- Fills the gap between a welded base and a portal column bolted to its side. The gap varies from 0.5 to 2 mm with the weldment.
- Column: 90 wide with corners of radius 4.
- Base side: flat up to 188 above the bench, rounded beyond.
- Two 6 mm dowels stick out of the base, 48 above the bench and ±33 from the column's centreline. The column already stands on them when the gap is measured.
- Four M8 screws at ±26, heights 68 and 165, clamp the joint.
- A cable duct of 40 with a rubber bush crosses at height 100 on the centreline.
- It must go in from above, with the column in place and the screws and the bush out.
- 300 a year.

Because the gap is only known after welding, the thickness is picked at assembly from 0.5 to 2; 1 is the nominal. One outline serves every thickness, and laser cutting changes sheet without new tooling. Galvanised DX51D comes already protected, so no coating alters the thickness.

The shim drops in from above and lands on the two dowels. Its lower edge is therefore straight, at 48 + 3 = 51, and the holes line up in height without being held. Sideways nothing stops it: it is slid until its edge no longer shows in the duct. It ends at 186, below the base's rounded edge. At 82 wide it covers just the flat of the column between the corner radii, so the joint bears on its full flat width.

The screw holes are 10.5 for M8 and the duct hole is 42, so neither screws nor bush catch on it.

The part in build123d (millimetres):

```python
"""Column shim."""

from build123d import *

X = Vector(1, 0, 0)
CUT = Mode.SUBTRACT


def pm(half, middle=0):
    return (middle - half, middle + half)


def grid(xs, ys, zs):
    """Every point with one of these x, y and z."""
    xs, ys, zs = (v if hasattr(v, "__iter__") else (v,) for v in (xs, ys, zs))
    return [Vector(x, y, z) for x in xs for y in ys for z in zs]


DECK_Z = 196
TUBE_R = 4
COLUMN_D = 90
COLUMN_Y = 825
COLUMN_SHIM = 1  # picked from 0.5 to 2 to suit the welded base
COLUMN_BOLT_Y = pm(26)
COLUMN_BOLT_Z = (68, 165)
COLUMN_PIN_Z = 48
DUCT_Z = 100
DUCT_D = 40


def aim(at, way, x=None):
    return Location(Plane(origin=at, x_dir=x, z_dir=way))


def block(xs, ys, zs, mode=Mode.ADD, r=0, about=Axis.Z):
    """A box between these limits; r rounds its edges along one axis."""
    (x0, x1), (y0, y1), (z0, z1) = sorted(xs), sorted(ys), sorted(zs)
    box = Solid.make_box(x1 - x0, y1 - y0, z1 - z0, Plane((x0, y0, z0)))
    add(box.fillet(r, box.edges().filter_by(about)) if r else box, mode=mode)


def boss(d, points, way, length, mode=Mode.ADD):
    with Locations(*[aim(p, way) for p in points]):
        Cylinder(d / 2, length, align=(Align.CENTER, Align.CENTER, Align.MIN), mode=mode)


def drill(d, points, way, depth):
    boss(d, points, way, depth, CUT)


def column_bolts(x, y=COLUMN_Y):
    return grid(x, [y + a for a in COLUMN_BOLT_Y], COLUMN_BOLT_Z)


with BuildPart() as shim:
    block(pm(COLUMN_SHIM / 2), pm(COLUMN_D / 2 - TUBE_R), (COLUMN_PIN_Z + 3, DECK_Z - 10), r=2, about=Axis.X)
    drill(10.5, column_bolts(-COLUMN_SHIM / 2, 0), X, COLUMN_SHIM)
    drill(DUCT_D + 2, grid(-COLUMN_SHIM / 2, 0, DUCT_Z), X, COLUMN_SHIM)

result = shim.part
```
